- This link keeps a small robot arm's gripper level. It joins a pin on the elbow's triangle to a pin on the hand, and runs parallel to the forearm.
- Both pins are 3 mm screws that stand still while the link turns on them. Under load their centres must be 80 mm apart.
- The load is always a pull, up to 2.4 N with 30 g in the gripper.
- Sideways it has 3.5 mm between neighbouring plates.
- A forearm plate moves in the same layer. At the tightest angle its pivot line runs 12.7 mm below the line through this link's pins, and its upper edge stands up to 4.2 mm above that pivot line.
- Any play shows as droop of the gripper.
- Indoor use, handled by pupils; 400 a year.

Length matters here far more than strength. The holes are 3.2 mm, to run freely on 3 mm pins, and that leaves 0.1 mm of play at each end. Since the link only ever pulls, each pin always bears on the outer side of its hole. I set both holes in by 0.1 mm, to 79.8 mm apart, and the pins then sit at 80 mm under load.

Laser-cut 3 mm MDF leaves 0.25 mm on each side in the 3.5 mm space. The smallest section, beside the front hole, is (8 − 3.2) × 3 = 14 mm², so 2.4 N gives under 0.2 MPa.

The link tapers from 11.2 mm wide at the rear to 8 mm at the front. The wide end is shifted 1.5 mm upward, away from the forearm, which leaves over 4 mm between the two edges at the tightest angle.

The part in CadQuery (millimetres):

```python
"""Top link."""

from math import acos, atan2, cos, degrees, hypot, radians, sin
import cadquery as cq

T = 3                                   # sheet
CLEAR = 3.2
SNUG = 3
LINK = 80
TAKE_UP = (CLEAR - SNUG) / 2            # the levelling links always pull: each hole is set in by its play, so that the hand hangs level


def step(point, length, angle):
    return point[0] + length * cos(radians(angle)), point[1] + length * sin(radians(angle))


def belt(*wheels):
    """The face inside a band laid anticlockwise round circles (x, y, r); a negative r is a hollow."""
    spans = []
    for (x0, y0, r0), (x1, y1, r1) in zip(wheels, wheels[1:] + wheels[:1]):
        out = degrees(atan2(y1 - y0, x1 - x0) - acos((r0 - r1) / hypot(x1 - x0, y1 - y0)))
        spans.append((step((x0, y0), r0, out), step((x1, y1), r1, out)))
    face = cq.Workplane("XY").moveTo(*spans[0][0])
    for (_, end), (following, _) in zip(spans, spans[1:] + spans[:1]):
        face = face.lineTo(*end).tangentArcPoint(following, relative=False)
    return face.close()


outline = belt((0, 1.5, 5.6), (LINK, 0, 4))
result = (
    outline
    .pushPoints([(TAKE_UP, 0), (LINK - TAKE_UP, 0)])
    .circle(CLEAR / 2)
    .extrude(T)
)
```
